Each of a counter robot's two arms stands on its own piece of deck, which also sheds spilt drinks and lets the arm lift out alone.

Datum: the arm's turning axis; y rearward.
- Bearing housing on top: spigot 95.95 mm, 8 mm long; four M5 screws at 45° on a 67 mm radius, one at (0, 54), whose head also ends the outward travel.
- One further M5 screw ends the inward travel: at (34, −42) for the left arm, (−34, −42) for the right.
- Frame: 30 mm rails centred at y −93 and 137, M5 nuts at x ±90. A side rail, away from the neighbour, lies 102 to 132 mm from the axis.
- Drive below on M5 pillars at (−88, 62), (−88, 112), (92, 38), (92, 112).
- Sensor and pad on top: M3 at (−76.5, −61.7), (−66.9, −72.0), (−51.7, −82.4); lead at (−68.8, −64.1).
- A neighbouring plate begins 108 mm to one side. Joints there and round the edge on the rails are sealed.
- Load: 11 kg arm, 10 N·m tipping, 200 N on a stop.
- 80 a year.

A flat deck with one precise bore and many screws is a plate: 6061-T6, laser cut and bored on the mill. A jig located in that bore takes the other holes, so they all follow the turning axis. Black anodising resists spilt drinks.

Thickness is 8 mm. It matches the housing's spigot and gives the M5 threads 1.6 diameters, so the housing needs no nuts below, where the drive hangs. The bore is 96 mm with a lead-in on top, where the housing enters.

Both positions of the inward stop are threaded in every plate. One part then serves either arm, and only the stop that the arm needs gets a screw.

The plate is 210 × 248 mm. Its sides lie 105 mm from the axis, which leaves a 3 mm joint to the neighbour for sealant and, on the other side, lets the bead lie on the side rail. Front and rear edges end 6 mm inside the rails' outer faces, so a bead of sealant has steel to lie on. Four 5.5 mm holes over the rails take the screws that hold the arm down.

CAD program (build123d, mm):

```python
"""Base plate."""

import math
from build123d import *

J1_IN = 27
OVERRUN = 1  # degrees from a limit to its buffer, whose stroke ends before a shell is met
CLEAR = {3: 3.4, 4: 4.5, 5: 5.5, 6: 6.6}
MOUTH = 0.3
BASE_PLATE, BASE_Y, BASE_THICK = 210, (-102, 146), 8
HOUSING_BOLTS, BASE_STOP_R, STOP_LEAD = (67, 4, 45), 54, 11  # the buffer touches a stop screw so many degrees ahead of it
INNER_STOP = {"left": J1_IN + OVERRUN + STOP_LEAD - 90, "right": -J1_IN - OVERRUN - STOP_LEAD - 90}
PILLARS = ((-88, 62), (-88, 112), (92, 38), (92, 112))
HOME_AT = (96, 223)
HOME_SCREWS = ((2, -7), (2, 7))
PAD_SCREW = (-2, 25)
FRAME_Y = (-108, 152)
RAIL = 30
RAIL_Y = (FRAME_Y[0] + RAIL / 2, FRAME_Y[1] - RAIL / 2)
PLATE_SCREW_X = 90


def polar(radius, angle, centre=(0, 0)):
    return centre[0] + radius * math.cos(math.radians(angle)), centre[1] + radius * math.sin(math.radians(angle))


def bolt_circle(radius, count, first=0, centre=(0, 0)):
    return [polar(radius, first + 360 * k / count, centre) for k in range(count)]


def rounds(points, diameter, z0, z1, mode=Mode.ADD):
    """Cylinders along z in the part that is being built."""
    with Locations(*[(p[0], p[1], (z0 + z1) / 2) for p in points]):
        Cylinder(diameter / 2, abs(z1 - z0), mode=mode)


def holes(points, diameter, z0=-200, z1=200):
    rounds(points, diameter, z0, z1, Mode.SUBTRACT)


def mouths(points, diameter, z, way):
    """Lead-in chamfers on bores that go in from z along `way`."""
    add([Solid.make_cone(diameter / 2 + MOUTH, diameter / 2 - MOUTH, 2 * MOUTH, Plane((p[0], p[1], z), z_dir=(0, 0, way))) for p in points], mode=Mode.SUBTRACT)


ORIGIN = [(0, 0)]


def housing_screws(hands=("left", "right")):
    """Screw heads on the inner circle stop the arm's turn, when a buffer under the arm meets them: one behind, and one in front for each hand."""
    return [*bolt_circle(*HOUSING_BOLTS), (0, BASE_STOP_R), *(polar(BASE_STOP_R, INNER_STOP[hand]) for hand in hands)]


FITS = ("ream", "bore")


def by_home_sensor(x, y):
    return polar(y, HOME_AT[1] + 90, polar(HOME_AT[0] + x, HOME_AT[1]))


HOME_LEAD = (-2, 0)
PLATE_SCREWS = [(x, y) for x in (-PLATE_SCREW_X, PLATE_SCREW_X) for y in RAIL_Y]
BASE_PLATE_HOLES = [("bore", 96, ORIGIN), ("tap", 5, housing_screws()), ("drill", CLEAR[5], [*PILLARS, *PLATE_SCREWS, by_home_sensor(*HOME_LEAD)]),
                    ("tap", 3, [by_home_sensor(*at) for at in (*HOME_SCREWS, PAD_SCREW)])]


def base_plate_blank():
    with BuildSketch() as blank:
        with Locations((0, sum(BASE_Y) / 2)):
            RectangleRounded(BASE_PLATE, BASE_Y[1] - BASE_Y[0], 5)
    return blank.sketch


blank = base_plate_blank()
lane = (-BASE_THICK, 0)
features = BASE_PLATE_HOLES
faces = [1]

with BuildPart() as part:
    extrude(Pos(0, 0, lane[0]) * blank, lane[1] - lane[0], dir=(0, 0, 1))
    for kind, diameter, points in features:
        if kind == "slot":
            with BuildSketch(Plane.XY.offset(lane[0])):
                for a, b in points:
                    SlotCenterPoint(((a[0] + b[0]) / 2, (a[1] + b[1]) / 2), b, diameter)
            extrude(amount=lane[1] - lane[0], mode=Mode.SUBTRACT)
        else:
            holes(points, diameter)
        for face in faces if kind in FITS else ():
            mouths(points, diameter, lane[face], 1 - 2 * face)

result = part.part
```
